To tighten a small drive belt in a robot's forearm, an M3 set screw must push the edge of a sliding motor plate with up to 100 N, and this part holds that screw. It stands in a machined pocket 19 × 31 mm, on two M3 threads 20 mm apart across the direction of push; the middle of the plate's edge is 5 mm above the pocket's floor and 10 mm from the line of those threads, and the belt runs 20 mm above the floor. The arm shakes in use, and 300 of these are needed a year.

A plain block does this, milled from 6061 flat bar: 8 mm along the push, 28 mm across and 9 mm high.

- The M3 thread runs through the full 8 mm, nearly three diameters, and lies 5 mm above the base. The screw meets the plate's edge at half its thickness and does not lift it.
- Two 3.4 mm holes, 20 mm apart, stand one on each side of that thread, so the push cannot twist the block.
- At 100 N the tipping moment is 100 × 5 = 500 N·mm. Over half the 8 mm base that is 125 N, small against the clamp force of two M3 screws.
- With 9 mm of height and 3 mm of screw head, 8 mm stays free under the belt.
- The upright corners are rounded to 2 mm and sit freely in the pocket.

The part in FreeCAD (millimetres):

```python
"""Tension block."""

import FreeCAD as App
import Part
from FreeCAD import Vector

SLIDE_T = 4
BEND_DECK = -52
CLEAR = {2.5: 2.9, 3: 3.4, 4: 4.5, 5: 5.5, 6: 6.6, 8: 9, 10: 11}

TENSION_Y = BEND_DECK + 3
TENSION_BOLTS = 20
TENSION_BLOCK = (8, 28, 9)

length, width, height = TENSION_BLOCK
piece = Part.makeBox(length, width, height, Vector(-length / 2, -width / 2, 0))
corners = [e for e in piece.Edges if abs(e.CenterOfMass.z - height / 2) < 1e-6]
piece = piece.makeFillet(2, corners)

# screws
screws = [
    Part.makeCylinder(CLEAR[3] / 2, height + 2, Vector(0, y, -1))
    for y in (-TENSION_BOLTS / 2, TENSION_BOLTS / 2)
]

# tension screw
tension_screw = Part.makeCylinder(
    3 / 2,
    length + 2,
    Vector(-length / 2 - 1, 0, TENSION_Y - BEND_DECK + SLIDE_T / 2),
    Vector(1, 0, 0),
)

piece = piece.cut([*screws, tension_screw])

result = piece
Part.show(result)
```
